- Shuts in the driving pulley of a lifting belt, which can pull a finger in with about 200 N.
- Datum: the pulley's axis; z out from the mast's face; the belt leaves downward.
- Motor plate: surface at z 5, with four screw heads, 5.5 across and 3 high, on a 36 circle, and one M3 thread 17 below the axis, reaching to z 0.
- Pulley: flanges 21 across, end at z 29.
- Belt: two runs 2.33 thick, their middles 8.2 to either side. The belt is endless and already tensioned when the guard goes on.
- Openings beside the belt at most 4 (ISO 13857).
- At the top of its travel the carriage's hardware comes to 17.5 below the axis, 9.5 beside the middle line.
- A tool must be needed to remove it. 20 a year.

The belt cannot be threaded through, so the guard is a cup pushed on over it along the axis. Two slots, open towards the motor plate, let the runs out. They are 3.7 wide, which leaves 0.7 on either side of the belt.

Between the runs a hand could still reach the pulley from below. A tongue fills that room down to 22 from the axis. At 12.8 wide it passes 3 mm from the carriage's hardware.

The bore is 25, 2 clear of the flanges, and the roof 1 clear of the pulley's end. The 30 mm foot drops between the motor's screw heads with 0.25 to spare, so it centres itself, and one long M3 screw through the tongue holds it.

Walls of 2.5 mm and deep slots beside a solid tongue suit printing in PA12 powder, which carries every face while it is built.

The part in build123d (millimetres):

```python
"""Lift pulley guard."""

import math
from build123d import *

RAIL = {15: (15, 10, 40, 4.5, 16, 4, 32, 42, 20, 25, 4), 9: (9, 6.5, 20, 3.5, 10, 2, 20, 29, 10, 15, 3)}
BLOCK_H = RAIL[15][4]
BELT_PITCH = 3
BELT_BACK = 0.8
BELT_LAND = 0.38
BELT_TOOTH = 1.15
AXIS_TEETH = 18
PULLEY_R = AXIS_TEETH * BELT_PITCH / math.tau
GEARBOX_CIRCLE = 36
GEARBOX_HOLES = GEARBOX_CIRCLE / math.sqrt(2)
MOTOR_PLATE_T = 5
GUARD_BORE, GUARD_ROOF, GUARD_WALL, GUARD_SLOT = 25, 30, 2.5, 3.7  # the roof's underside lies so far off the profile's face
GUARD_TONGUE = 22
GUARD_SCREW = 17
GUARD_SEAT = 30.5
GUARD_FOOT = 3
CLEAR = {1.6: 1.8, 2.5: 2.9, 3: 3.4, 4: 4.5, 5: 5.5, 6: 6.6, 8: 9}
CAP_HEAD = {1.6: (3, 1.6), 2.5: (4.5, 2.5), 3: (5.5, 3), 4: (7, 4), 5: (8.5, 5), 6: (10, 6), 8: (13, 8)}
SIDES = (-1, 1)


def rectangle(x0, x1, y0, y1, radius=0):
    return [(x0, y0, radius), (x1, y0, radius), (x1, y1, radius), (x0, y1, radius)]


def outline(corners):
    """A face through corners (x, y) or (x, y, radius)."""
    points, turns = [Vector(p[:2]) for p in corners], []
    for k, (corner, p) in enumerate(zip(corners, points)):
        radius = corner[2] if len(corner) > 2 else 0
        a, b = (points[k - 1] - p).normalized(), (points[(k + 1) % len(points)] - p).normalized()
        half = math.acos(max(-1, min(1, a.dot(b)))) / 2
        turns.append([p + a * (radius / math.tan(half)), p + (a + b).normalized() * (radius / math.sin(half) - radius), p + b * (radius / math.tan(half))] if radius else [p])
    edges = []
    for turn, following in zip(turns, turns[1:] + turns[:1]):
        if len(turn) == 3:
            edges.append(Edge.make_three_point_arc(*turn))
        if (following[0] - turn[-1]).length > 1e-6:
            edges.append(Edge.make_line(turn[-1], following[0]))
    face = Face(Wire(edges))
    return face if face.normal_at().Z > 0 else -face


def pad(corners, start, end, plane=Plane.XY, mode=Mode.ADD):
    """Sketches an outline on a plane and extrudes it from start to end."""
    with BuildSketch(plane.offset(start)) as sketch:
        add(outline(corners))
    extrude(sketch.sketch, amount=end - start, dir=plane.z_dir, mode=mode)


def block(x0, x1, y0, y1, z0, z1, radius=0, mode=Mode.ADD):
    pad(rectangle(x0, x1, y0, y1, radius), z0, z1, mode=mode)


def spin(section, place=Location(), mode=Mode.ADD):
    """Sketches a half section (radius, z) and revolves it about the z of a place."""
    with BuildSketch(Plane(place * Plane.XZ.location)) as sketch:
        add(outline(section))
    revolve(sketch.sketch, Axis.Z.located(place), mode=mode)


def ring(bore, outside, z0, z1, place=Location(), mode=Mode.ADD):
    spin(rectangle(bore / 2, outside / 2, z0, z1), place, mode)


def holes(face, points, d, depth, sink=0, bore=None):
    """Holes into a face (a place whose z points out of the metal), with a countersink of that diameter or a counterbore (diameter, depth)."""
    mouth = [(d / 2, (d - sink) / 2), (sink / 2, 0)] if sink else [(d / 2, -bore[1]), (bore[0] / 2, -bore[1]), (bore[0] / 2, 0)] if bore else [(d / 2, 0)]
    with BuildPart(mode=Mode.PRIVATE) as cutter:
        spin([(0, 0), (0, -depth), (d / 2, -depth), *mouth])
    add([face * Pos(*p) * cutter.part for p in points], mode=Mode.SUBTRACT)


def top(height):
    return Location((0, 0, height))


GUARD_D, GUARD_H = GUARD_BORE + 2 * GUARD_WALL, GUARD_ROOF + GUARD_WALL
BELT_RUN = PULLEY_R + (BELT_BACK - BELT_LAND - BELT_TOOTH) / 2  # from the axis to the middle of each run
TONGUE_HALF = BELT_RUN - GUARD_SLOT / 2


def guard_cup(rim):
    """Goes over a pulley on the z axis. The belt leaves along x by two slots, and a tongue fills the room between its runs."""
    spin([(0, rim), (GUARD_D / 2, rim), (GUARD_D / 2, GUARD_H, 2), (0, GUARD_H)])
    block(0, GUARD_TONGUE, -TONGUE_HALF, TONGUE_HALF, rim, GUARD_H, 2)
    ring(0, GUARD_BORE, 0, GUARD_ROOF, mode=Mode.SUBTRACT)
    for side in SIDES:
        block(0, GUARD_TONGUE, side * BELT_RUN - GUARD_SLOT / 2, side * BELT_RUN + GUARD_SLOT / 2, 0, GUARD_ROOF, mode=Mode.SUBTRACT)


pitch = GEARBOX_HOLES
skirt = 0

foot, rim = pitch / math.sqrt(2) - CAP_HEAD[3][0] / 2 - 0.25, MOTOR_PLATE_T + GUARD_FOOT
with BuildPart() as guard:
    spin([(0, MOTOR_PLATE_T), (foot - 0.6, MOTOR_PLATE_T), (foot, MOTOR_PLATE_T + 0.6), (foot, rim), (0, rim)])
    block(0, GUARD_TONGUE, -TONGUE_HALF, TONGUE_HALF, MOTOR_PLATE_T, rim, 2)
    guard_cup(rim)
    holes(top(GUARD_H), [(GUARD_SCREW, 0)], CLEAR[3], GUARD_H, bore=(6.5, GUARD_H - GUARD_SEAT))
    if skirt:
        for side in SIDES:
            block(skirt, GUARD_TONGUE, *sorted((side * TONGUE_HALF, side * GUARD_D)), BLOCK_H - 2, GUARD_H, mode=Mode.SUBTRACT)

result = guard.part
```
